Between the toes of a reception robot stands a lidar, and it needs a housing that holds it at the right height. Take the base plate's top, on the lidar's axis, as zero; forward is -y.

- The lidar is 76 across and 43 high, weighs 190 g, and sits with its underside at z 92. It has M3 threads at (±22, 0), and its cable leaves below at (0, 26).
- Its view between z 119 and 130 must stay open.
- A cap above has three snap legs, one dead ahead and the others 120° apart. They are 6 wide and 2.2 thick, with inner faces at radius 40. They reach 13 below z 119, with a 0.6 bead outward near the end.
- The 4 mm plate has 3.4 holes at (±31, 20) and (0, -37) for tapping screws 2.9 x 13 from below.
- The housing passes down through a 90 hole in the base's cover. Just in front of the hole the cover's top lies at about z 44.
- The cable goes on to the rear right, inside the base.

Expect kicks and a damp cloth. Yearly need: 40.

Bosses, a shelf and snap grooves in one piece point to PA12 powder printing, painted afterwards. The outside is 88, which leaves 1 mm in the cover's hole, and the top ends at z 119, where the lidar's view begins.

A 3 mm shelf carries the lidar at z 92, with holes for its two screws and a 12 hole for its cable. Below the shelf the wall is 2.5. Above it the wall is 4, because the cap's legs sink into it: each groove is 2.3 deep and 6.3 wide, with a deeper pocket where the bead snaps in.

Three bosses of 11 take the screws from the plate, with 2.3 pilot holes 12 deep. A 14 hole low in the wall lets the cable out to the rear right.

A pointed prow stands out in front from z 56 up. It reaches 48 from the axis, too far for the cover's hole, so it begins about 12 above the cover. It thickens the wall behind the front leg's groove, where a kick lands first.

The part in CadQuery (millimetres):

```python
"""Lidar tower, about the lidar's axis. Here z counts from the floor: the base plate's top is at z 74."""

import cadquery as cq

WALL = 2.5
PLAY = 0.3
CHASSIS_Z, CHASSIS_T = 70, 4
DECK = CHASSIS_Z + CHASSIS_T
TOWER_D = 88
TOWER_TOP = 193
LIDAR_SHELF = 166
CAP_LEG, CAP_LEGS = 6, (3, 270)  # width, count and first angle: the two rear legs stand where the base's cover rises and hides the view anyway
CAP_TAB = (2.2, 13)  # thickness and length of a leg's spring
TOWER_SCREWS, LIDAR_SCREWS = [(-31, 20), (31, 20), (0, -37)], [(-22, 0), (22, 0)]
PILOT = 2.3
CLEAR = 3.4


def holes(d, spots, z):
    return cq.Workplane("XY", origin=(0, 0, z[0])).pushPoints(spots).circle(d / 2).extrude(z[1] - z[0])


def leg_cuts(depth, height, top):
    """A box at each of the cap's legs, from top downwards."""
    count, start = CAP_LEGS
    return (
        cq.Workplane("XY", origin=(0, 0, top))
        .polarArray(TOWER_D / 2 - 4, start, 360, count)
        .rect(depth, CAP_LEG + PLAY)
        .extrude(-height)
    )


tower = cq.Workplane("XY", origin=(0, 0, DECK)).circle(TOWER_D / 2).extrude(TOWER_TOP - DECK)
prow = (
    cq.Workplane("XY", origin=(0, 0, DECK + 56))  # the prow
    .polyline([(0, -TOWER_D / 2 - 4), (17, -TOWER_D / 2 + 4), (-17, -TOWER_D / 2 + 4)])
    .close()
    .extrude(TOWER_TOP - DECK - 56)
)
cable = (
    cq.Workplane(cq.Plane(origin=(0, 0, DECK + 26), xDir=(0, 0, 1), normal=(-40, 30, 0)))
    .circle(14 / 2)
    .extrude(50)
)

tower = (
    tower.union(prow)
    .cut(holes(TOWER_D - 2 * WALL, [(0, 0)], (DECK, LIDAR_SHELF - 3)))
    .cut(holes(TOWER_D - 8, [(0, 0)], (LIDAR_SHELF, TOWER_TOP)))
    .union(holes(11, TOWER_SCREWS, (DECK, DECK + 14)))
    .cut(holes(PILOT, TOWER_SCREWS, (DECK, DECK + 12)))
    .cut(holes(CLEAR, LIDAR_SCREWS, (DECK, TOWER_TOP)))
    .cut(holes(12, [(0, 26)], (DECK, TOWER_TOP)))
    .cut(cable)  # way out for the lidar's cable
    # grooves and dimples for the cap's legs
    .cut(leg_cuts(2 * (CAP_TAB[0] + 0.1), CAP_TAB[1] + 1, TOWER_TOP))
    .cut(leg_cuts(2 * (CAP_TAB[0] + 0.8), 3.1, TOWER_TOP + 2.1 - CAP_TAB[1]))
)

result = tower
```
